Wanted, 5,000 a year: the driven shaft of a thin servo, from its last gear mesh to the customer's horn. Heights in mm from the case seam.

- Bearings: 4 bore from 4.7 to 6.7; 2 bore from -3.35 to -0.85, with a 0.1 shim on top. Axial float 0.05.
- Driving pinion: 8 teeth, module 0.3, 25 degrees, shift +0.54, axis 4.5 away, teeth from 2.05 to 4.57, ratio 2.625. Wheels of 6.64 diameter turn on that axis below 2.05.
- Horn: 15-tooth serration, 3.9 diameter, from 7.0 to 10.0, with an M2 screw.
- Potentiometer rotor from -5.45 to -3.65: 2.02 bore with a flat 0.68 off centre.
- Travel 60 degrees each way. Beyond it, fixed posts can stop the shaft: radius 3.05 outward, tops at 2.0, faces 90 degrees either side of centre, floor between them at 0.8.
- Load: 0.58 N m, with up to 116 N on the horn at height 9.

Torque, two journals and the serration share one short axis, so gear and shaft are one piece of 16MnCr5. It is turned from both ends, milled, hobbed, case-hardened and ground.

The gear has 21 unshifted teeth on a 2.35 face. The 4.0 journal is just larger than the 3.9 serration, so the upper bearing slips on over it. Each serration root has a 0.4 round relief, because it is milled. The core left there sees about 85 MPa in torsion.

Below the gear the stem is 2.2 across, which leaves 4.5 - 3.32 - 1.1 = 0.08 beside the wheels. The lower bearing's 110 N, acting 4.3 below the gear, bends it to about 450 MPa.

For the stop, two teeth run on below the gear to height 0.95, clear of the floor by 0.15. They meet the posts at about 76 degrees.

A flat with a lead-in turns the potentiometer. The collar ends at 4.65, which gives the float of 0.05.

The part in CadQuery (millimetres):

```python
"""Output gear."""

import math
import cadquery as cq

THICK = 8.0
COVER_TOP = 7.0
MODULE = 0.3
PRESSURE_ANGLE = 25
BACKLASH = 0.008  # off each gear's teeth; with the play on the pins, the output rocks by 0.9 degrees
OUTPUT_TEETH = 21
OUTPUT_D = 6.92
WHEEL_FACE, FINAL_WHEEL_FACE, OUTPUT_FACE = 0.5, 1.35, 2.35
WHEEL_GAP = 0.15
GEAR_1_Z = -1.25
GEAR_2_Z, GEAR_3_Z, GEAR_4_Z = (GEAR_1_Z + k * (WHEEL_FACE + WHEEL_GAP) for k in (1, 2, 3))
OUTPUT_Z = GEAR_4_Z + FINAL_WHEEL_FACE + WHEEL_GAP
FINAL_CEILING = OUTPUT_Z + OUTPUT_FACE + WHEEL_GAP
UPPER_BEARING, UPPER_BEARING_Z = (4.0, 7.0, 2.0), FINAL_CEILING
LOWER_BEARING, LOWER_BEARING_Z = (2.0, 6.0, 2.5), -3.35
LOWER_SEAT_TOP = LOWER_BEARING_Z + LOWER_BEARING[2]
SHIM_THICK = 0.1
OUTPUT_FLOAT = 0.05
SPLINE_TEETH, SPLINE_D, SPLINE_ROOT_D, SPLINE_VEE, SPLINE_TOP, SPLINE_CHAMFER = 15, 3.9, 3.42, 120, 10.0, 0.15
RELIEF_D, RELIEF_CIRCLE = 0.4, 3.8  # a round relief in place of each vee's sharp root
HORN_SCREW_D = 2.0
HORN_TAPPED, HORN_DRILLED, HORN_TAP_DRILL = 4.6, 5.3, 1.6
COLLAR_D, COLLAR_TOP = 4.7, UPPER_BEARING_Z - OUTPUT_FLOAT
STEM_D, STEM_SHOULDER, STEM_END = 2.2, LOWER_SEAT_TOP + SHIM_THICK, -5.3
FLAT_TOP, FLAT_AT = -3.5, 0.7  # the flat turns the potentiometer
TAB_ANGLE, TAB_BOTTOM, TAB_FILLET = 2 * 360 / OUTPUT_TEETH, 0.95, 1.5  # two teeth run on under the gear, and meet the case at 76 degrees


def level(z):
    return cq.Workplane("XY", origin=(0, 0, z))


def tooth_gaps(teeth, shift, tip_d, width, backlash=BACKLASH):
    """All the gaps of a spur gear as its hob generates them, the first one on +X."""
    pitch_r, slope, nose = MODULE * teeth / 2, math.radians(PRESSURE_ANGLE), 0.25 * MODULE
    root_r, rim_r = pitch_r + (shift - 1.25) * MODULE, tip_d / 2 + 0.03
    land = math.pi * MODULE / 4 + backlash / 2 - 1.25 * MODULE * math.tan(slope) - nose * math.tan(math.pi / 4 - slope / 2)
    turns = [(math.pi / 2 - slope) * k / 12 for k in range(13)]
    rack = [(land + nose * math.sin(t), root_r + nose * (1 - math.cos(t))) for t in turns]
    rack += [(rack[-1][0] + k / 200 * math.tan(slope), rack[-1][1] + k / 200) for k in range(1, 160)]
    flank = []
    for share in (0, 0.04, 0.14, 0.28, 0.42, 0.56, 0.7, 0.85, 1):
        r = root_r + share * (rim_r - root_r)
        half = max(abs(math.acos(h / r) - math.sqrt(r * r - h * h) / pitch_r) + u / pitch_r for u, h in rack if h <= r)
        flank.append((r * math.cos(half), r * math.sin(half)))
    other = [(x, -y) for x, y in flank]
    gap = (
        cq.Workplane("XY")
        .spline(flank)
        .threePointArc((rim_r, 0), other[-1])
        .spline(other[-2::-1], includeCurrent=True)
        .threePointArc((root_r, 0), flank[0])
        .close()
        .extrude(width)
        .val()
    )
    return cq.Workplane("XY").polarArray(0, 0, 360, teeth).eachpoint(lambda loc: gap.moved(loc), True)


def crest():
    """How far out the serration's flanks would meet, and the radius that rounds them off at the spline's diameter."""
    half_vee, half_tooth = math.radians(SPLINE_VEE / 2), math.radians(SPLINE_VEE / 2 - 180 / SPLINE_TEETH)
    point_r = SPLINE_ROOT_D / 2 * math.sin(half_vee) / math.sin(half_tooth)
    return point_r, (point_r - SPLINE_D / 2) / (1 / math.sin(half_tooth) - 1)


def serration():
    """The horn spline: straight flanks and rounded crests."""
    point_r, crest_r = crest()
    corners = []
    for k in range(2 * SPLINE_TEETH):
        r, turn = point_r if k % 2 else SPLINE_ROOT_D / 2, k * math.pi / SPLINE_TEETH
        corners.append((r * math.cos(turn), r * math.sin(turn)))
    return (
        level(COVER_TOP)
        .polyline(corners)
        .close()
        .extrude(SPLINE_TOP - COVER_TOP)
        .edges("|Z")
        .filter(lambda e: math.hypot(e.Center().x, e.Center().y) > SPLINE_D / 2)
        .fillet(crest_r)
    )


lower_r, upper_r, gear_top = LOWER_BEARING[0] / 2, UPPER_BEARING[0] / 2, OUTPUT_Z + OUTPUT_FACE
nose = upper_r - SPLINE_D / 2 + SPLINE_CHAMFER

# From below: journal, stem, gear, collar, journal, spline
gear = (
    cq.Workplane("XZ")
    .polyline([
        (0, STEM_END), (lower_r - SPLINE_CHAMFER, STEM_END), (lower_r, STEM_END + SPLINE_CHAMFER),
        (lower_r, STEM_SHOULDER), (STEM_D / 2, STEM_SHOULDER), (STEM_D / 2, TAB_BOTTOM),
        (OUTPUT_D / 2, TAB_BOTTOM), (OUTPUT_D / 2, gear_top), (COLLAR_D / 2, gear_top), (COLLAR_D / 2, COLLAR_TOP),
        (upper_r, COLLAR_TOP), (upper_r, SPLINE_TOP - nose), (upper_r - nose, SPLINE_TOP), (0, SPLINE_TOP),
    ])
    .close()
    .revolve(360, (0, 0, 0), (0, 1, 0))
)

# Under the gear only the stop tab stays; the teeth run on through it
spread = OUTPUT_D * math.tan(math.radians(TAB_ANGLE / 2))
tab = (
    level(TAB_BOTTOM)
    .polyline([(0, 0), (OUTPUT_D, -spread), (OUTPUT_D, spread)])
    .close()
    .extrude(OUTPUT_Z - TAB_BOTTOM)
)
waste = (
    level(TAB_BOTTOM)
    .circle(THICK / 2)
    .circle(STEM_D / 2)
    .extrude(OUTPUT_Z - TAB_BOTTOM)
    .cut(tab)
    .edges("|Z")
    .edges("<X")
    .fillet(TAB_FILLET)
)
gear = gear.cut(waste)
gear = gear.cut(tooth_gaps(OUTPUT_TEETH, 0, OUTPUT_D, gear_top - TAB_BOTTOM).translate((0, 0, TAB_BOTTOM)))

# Serration for the horn
reliefs = (
    level(COVER_TOP)
    .polarArray(RELIEF_CIRCLE / 2, 0, 360, SPLINE_TEETH)
    .circle(RELIEF_D / 2)
    .extrude(SPLINE_TOP - COVER_TOP)
)
gear = gear.cut(
    level(COVER_TOP)
    .circle(COLLAR_D / 2)
    .extrude(SPLINE_TOP - COVER_TOP)
    .cut(serration())
    .union(reliefs)
)

# Thread of the horn screw
gear = (
    gear.faces(">Z")
    .workplane(origin=(0, 0, SPLINE_TOP))
    .cboreHole(HORN_TAP_DRILL, HORN_SCREW_D, HORN_TAPPED, HORN_DRILLED)
)

# Flat for the potentiometer, with a lead-in
gear = gear.cut(
    cq.Workplane("XZ")
    .polyline([
        (FLAT_AT - SPLINE_CHAMFER, STEM_END), (STEM_D, STEM_END), (STEM_D, FLAT_TOP), (FLAT_AT, FLAT_TOP),
        (FLAT_AT, STEM_END + SPLINE_CHAMFER),
    ])
    .close()
    .extrude(STEM_D, both=True)
)

result = gear
```
